Drive wheels of a 10 kg robotic mower need grip on wet grass and slopes. The tyre goes over a finished plastic drum without glue.

- Drum: 46 mm wide, 175 mm across its two flanges. Between them, from 3 to 37.5 mm off the inner face, is a groove 169 mm across.
- Six ribs, about 3 mm wide and 2.8 high, cross the groove. They all point the same way, in pairs on lines at 0 and ±42 mm from the axle.
- The axle is 108 mm above the ground, so that is the rolling radius.
- Torque up to 9 N m both ways, about 50 N of weight, and sideways scrubbing whenever the mower turns on the spot.
- Sun, frost, mud. 20,000 a year.

Without glue, the tyre has to hold by shape and stretch. It is pressed in EPDM, which lasts outdoors. Its bore is 3.4 mm smaller in diameter than the drum, a stretch of 2%, and a bead 34.1 mm wide drops into the groove. Scrubbing then pushes the bead against a flange, and the tyre cannot walk off.

Slots in the bead go over the six ribs, with 0.1 mm of play on each side. The four outer ones are moulded at ±41.2 mm, and the stretch carries them out to their ribs at ±42. Moulded at ±42 mm, they would end up at about 42.85, which is 0.85 mm off, and only the two on the middle line would meet their ribs. At 9 N m the force there is about 9 / 0.086 = 105 N, and the ribs carry it even when mud or water gets under the rubber.

For grip there are two rows of 24 spikes, set half a pitch apart. Each stands 10 mm high, from a foot of 10.4 × 11.5 mm to a tip of 4 × 7, and their tips lie at 108 mm radius as moulded; the stretch adds about 1.5. The taper lets the tyre come out of its mould, whose parting steps from one row to the other.

CAD program (CadQuery, mm):

```python
"""Tread. It is stretched over a flange, and its bead lies in the drum's groove."""

import math
import cadquery as cq

axle_z = 108
wheel_width = 46
ring_r = (84.5, 87.5)
tread_groove = (3, 37.5)
tread_key_y = (-41.2, 0, 41.2)  # as moulded; the stretch carries the slots out to the drum's ribs at 42
tread_r = 98
spikes, spike_foot, spike_tip = 24, (11, 12), (4, 7)  # a row; sizes round and along the axis


def tread_keys(play):
    """The unstretched tyre's slots for the ribs across the drum's groove, with play on each side; all lie along x, the way the slides of the drum's mould draw."""
    low, high = tread_groove
    blades = cq.Workplane("XY", origin=(0, 0, low - 1))
    for y in tread_key_y:
        for way in (1, -1):
            inner, outer = 1.7 + play, 1.3 + play
            blades = blades.polyline([(way * 68, y - inner), (way * 90, y - outer), (way * 90, y + outer), (way * 68, y + inner)]).close()
    return blades.extrude(high - low + 2)


def spike(row):
    """One spike of the outer (1) or inner (0) row, pointing along x."""
    middle = wheel_width - 1.5 - spike_foot[1] / 2 if row else 0.5 + spike_foot[1] / 2
    top = math.sqrt(axle_z ** 2 - (spike_tip[0] / 2) ** 2)
    return (
        cq.Workplane("YZ", origin=(tread_r - 1, 0, middle))
        .rect(*spike_foot)
        .workplane(offset=top - (tread_r - 1))
        .rect(*spike_tip)
        .loft(ruled=True)
    )


(bead, bore), (low, high) = (r - 1.7 for r in ring_r), tread_groove
tread = (
    cq.Workplane("XZ")
    .polyline([(bore, 0.2), (tread_r, 0.2), (tread_r, wheel_width - 1.2), (bore, wheel_width - 0.5), (bore, high + 0.1), (bead, high - 0.2), (bead, low + 0.2), (bore, low - 0.1)])
    .close()
    .revolve(360, (0, 0, 0), (0, 1, 0))
)
studs = [
    spike(row).rotate((0, 0, 0), (0, 0, 1), (k + 0.5 - row / 2) * 360 / spikes).val()
    for row in (0, 1)
    for k in range(spikes)
]
tread = tread.union(cq.Workplane("XY").newObject(studs))
core = cq.Workplane("XY").circle(bore - 0.2).extrude(wheel_width)
tread = tread.cut(tread_keys(0.1).intersect(core))

result = tread
```
